Each leg of a drone is made of two tubes, the thinner one running up inside the thicker. This part joins them at the step and takes out the play, so that the leg doesn't rattle.

- Datum: the lower end of the upper tube, on the leg's axis.
- Upper tube: 25 mm outside, ending at the datum.
- Lower tube: 16 mm outside, coaxial, passing through.
- A guide from 40 to 66 mm higher, pinned at 60 mm, centres the inner tube and carries the end load.
- When one foot lands first, the lower tube pushes sideways here with about 180 N.
- It must release with an ordinary hex key, so that the lower leg can be changed.
- Grass, dust and damp. We need 160 a year.

One split clamp can grip both tubes, if its bore is stepped. The collar is 26 mm long: 12 mm at 25 mm diameter over the upper tube, then 14 mm at 16 mm round the lower one. The step between them seats on the upper tube's end and sets the height. Small lead-ins at both mouths help the tubes enter.

A 1 mm slit runs the whole length on one side, between two 6 mm ears. A single M3 screw crosses it at the step, so that it pulls on both bores. It threads into the far ear, which saves a loose nut.

The wall is 2.5 mm round the large tube. The 180 N side load spread over 14 × 16 mm is below 1 MPa, so stiffness and screw room set the size. The collar is milled from 6061-T6, as the two bores must be true to each other, then tumbled and anodised.

CAD program (build123d, mm):

```python
"""Leg collar. The origin is on the leg's axis, 14 mm below the upper tube's end; z runs up the leg."""

import math
from build123d import *

CLEAR = {3: 3.4, 4: 4.5, 5: 5.5, 6.35: 6.6}
LEAD_IN = 0.4
TUBE_D = 25
EAR_L, EAR_T, SLIT, EAR_SCREW = 10, 6, 1, 5.5
EAR_Y = EAR_T + SLIT / 2
SHIN_D = 16
COLLAR_L, COLLAR_LAP = 26, 12
RAISED = (Align.CENTER, Align.CENTER, Align.MIN)
REAR = (0, 1, 0)
FRONT = (0, -1, 0)


def facing(point, way, x=None):
    """The place at a point whose z runs that way."""
    return Plane(point, x_dir=x, z_dir=way).location


def outline(corners, r=0):
    """A face inside corners (x, y) or (x, y, radius)."""
    points, arcs = [Vector(c[0], c[1]) for c in corners], []
    for k, corner in enumerate(corners):
        p, radius = points[k], corner[2] if len(corner) > 2 else r
        a, b = (points[k - 1] - p).normalized(), (points[(k + 1) % len(points)] - p).normalized()
        half = math.radians(a.get_angle(b)) / 2
        leg = radius / math.tan(half)
        arcs.append((p + a * leg, p + (a + b).normalized() * (radius / math.sin(half) - radius), p + b * leg))
    edges = []
    for arc, following in zip(arcs, arcs[1:] + arcs[:1]):
        if (arc[0] - arc[2]).length > 1e-6:
            edges.append(Edge.make_three_point_arc(*arc))
        if (arc[2] - following[0]).length > 1e-6:
            edges.append(Edge.make_line(arc[2], following[0]))
    face = Face(Wire(edges))
    return face if face.normal_at().Z > 0 else -face


def bore(at, way, d, depth):
    """A plain hole in the part that is being built."""
    with Locations(facing(at, way)):
        Cylinder(d / 2, depth, align=RAISED, mode=Mode.SUBTRACT)


def clamp_bore(d, low, high, step=None):
    """A through bore along z with a lead-in at each mouth; step is the diameter and depth of a wider upper part."""
    r, (wide, depth) = d / 2, step or (d, 0)
    shoulder = [(r, high - depth), (wide / 2, high - depth)] if step else []
    revolve(Plane.XZ * outline([(0, low), (r + LEAD_IN, low), (r, low + LEAD_IN), *shoulder, (wide / 2, high - LEAD_IN), (wide / 2 + LEAD_IN, high), (0, high)]), Axis.Z, mode=Mode.SUBTRACT)


def ears(r):
    """Corners of a clamp's two ears, which stand out along x from a ring of that radius."""
    return [(r, -EAR_Y, 2.5), (r + EAR_L, -EAR_Y, 2), (r + EAR_L, EAR_Y, 2), (r, EAR_Y, 2.5)]


def pinch(r, z=0, m=3):
    """The slit between those ears, and the hole of the screw that draws it shut from the -y side."""
    with Locations((0, 0, z)):
        Box(r + EAR_L, SLIT, 200, align=(Align.MIN, Align.CENTER, Align.CENTER), mode=Mode.SUBTRACT)
    bore((r + EAR_SCREW, 0, z), FRONT, CLEAR[m], EAR_T + SLIT)
    bore((r + EAR_SCREW, 0, z), REAR, m, EAR_T + SLIT)


COLLAR_R = TUBE_D / 2 + 2.5


def leg_collar_profile():
    r = COLLAR_R
    return outline([(-r, -r, r), (r - 6, -r, 9), (r - 0.5, -EAR_Y, 5.5), *ears(r)[1:3], (r - 0.5, EAR_Y, 5.5), (r - 6, r, 9), (-r, r, r)])


with BuildPart() as collar:
    extrude(leg_collar_profile(), COLLAR_L)
    clamp_bore(SHIN_D, 0, COLLAR_L, (TUBE_D, COLLAR_LAP))
    pinch(COLLAR_R, COLLAR_L - COLLAR_LAP)

result = collar.part
```
